We need buoyancy inside the flooded hull of a pool robot: at least 1 N net from each of three places, 90,000 pieces a year. One shape should serve all three.

At each place two flat ribs hang down, side by side in one plane, 60 mm between centres. The float is pushed up onto them. Datum: midway between the ribs, in the plane of the float's top, which the ribs pass by 35 mm.
- **Two places:** ribs 9.4 x 2.4 mm at the datum plane, tapering to 8.6 x 1.6 at their tips.
- **Third place:** ribs 10 x 3 mm, tapering to 9.3 x 2.3.

Room round the datum is 110 mm along the ribs' plane, 28 mm across it and 64 mm down. Nothing else may hold the float. It goes 6 m deep, at 0.6 bar, in chlorinated water at 6 to 35 °C, and mustn't soak or shrink.

Rigid foam with closed cells keeps its volume at 0.6 bar and takes up little water. Beads steamed in a closed mould give the finished block in one shot, with a skin and no cutting.

The block is 104 x 23 x 60 mm. With its taper that is about 133 cm³, which lifts 1.3 N. The foam itself weighs roughly 15 g, so some 1.1 N is left.

Two slots in the top, 36 mm deep, take the ribs with 1 mm to spare at the tips. They are 8.7 x 2.4 mm at the top and taper with the ribs. The narrower ribs are 0.7 mm too wide for them, and the broader ones 1.3 mm. The foam gives way and grips the ribs, without screw or glue. The narrower ones are no thicker than the slots, so their width alone must hold two of the three floats. Steamed beads can stray by 0.3 mm or more on such a width. Slots of 9.2 mm would grip these ribs by only 0.2 mm, and the two floats might sit loose and drop off; at 8.7 mm, a stray of 0.3 mm still leaves 0.4 mm of grip.

The sides taper by 1° toward the foot, and the upright corners have a 4 mm radius, so the block leaves its mould easily.

The model, in build123d:

```python
"""Float, drawn upward from the middle of its foot, with x along the ribs' plane. The brief's datum lies at z = 60."""

from math import radians, sin, tan
from build123d import *

DRAFT = 0.6
FLOAT = (158, 262, 118, 141, 160, 220)
FLOAT_PINS = (180, 240)
CUT = Mode.SUBTRACT


def outline(points, r=0):
    """A closed outline with its corners rounded by r, or each by its own."""
    corners, edges = [Vector(*p) for p in points], []
    radii, ends = r if isinstance(r, (list, tuple)) else [r] * len(points), []
    for k, (corner, radius) in enumerate(zip(corners, radii)):
        back, on = (corners[k - 1] - corner).normalized(), (corners[(k + 1) % len(corners)] - corner).normalized()
        half = radians(back.get_angle(on)) / 2
        middle = corner + (back + on).normalized() * (radius / sin(half) - radius) if radius else corner
        ends.append((corner + back * (radius / tan(half)), middle, corner + on * (radius / tan(half))))
    for k, arc in enumerate(ends):
        edges += [Edge.make_three_point_arc(*arc)] if radii[k] else []
        edges.append(Edge.make_line(arc[2], ends[(k + 1) % len(ends)][0]))
    return Wire(edges)


def inset(points, by):
    """The corners of an anticlockwise outline, moved in."""
    moved = []
    for k, p in enumerate(points):
        a, b = (Vector(*p) - Vector(*points[k - 1])).normalized(), (Vector(*points[(k + 1) % len(points)]) - Vector(*p)).normalized()
        shift = Vector(-a.Y - b.Y, a.X + b.X) * (by / (1 + a.dot(b)))
        moved.append((p[0] + shift.X, p[1] + shift.Y))
    return moved


def prism(points, z0, z1, r=0, draft=0, by=0):
    """An anticlockwise outline, set in by `by`, from z0 to z1 and narrowing toward z1."""
    radii = r if isinstance(r, (list, tuple)) else [r] * len(points)

    def ring(z, more):
        return outline([(*p, z) for p in inset(points, more)], [max(v - more, 0.3) if v > 0 else more - v if v else 0 for v in radii])

    if not draft:
        return Solid.extrude(Face(ring(z0, by)), (0, 0, z1 - z0))
    return Solid.make_loft([ring(z0, by), ring(z1, by + abs(z1 - z0) * tan(radians(draft)))], ruled=True)


def slab(x0, x1, y0, y1, z0, z1, r=0, draft=0, by=0):
    """A block with round corners, as given at z0 and narrowing toward z1."""
    (x0, x1), (y0, y1) = sorted((x0, x1)), sorted((y0, y1))
    return prism([(x0, y0), (x1, y0), (x1, y1), (x0, y1)], z0, z1, r, draft, by)


x0, x1, y0, y1, z0, z1 = FLOAT
with BuildPart() as block:
    add(slab((x0 - x1) / 2, (x1 - x0) / 2, (y0 - y1) / 2, (y1 - y0) / 2, z1 - z0, 0, 4, 1))
    add([slab(x - 4.35, x + 4.35, -1.2, 1.2, z1 - z0, z1 - z0 - 36, draft=DRAFT) for x in (v - (x0 + x1) / 2 for v in FLOAT_PINS)], mode=CUT)     # 0.7 narrower than the narrower ribs, for grip

result = block.part
```
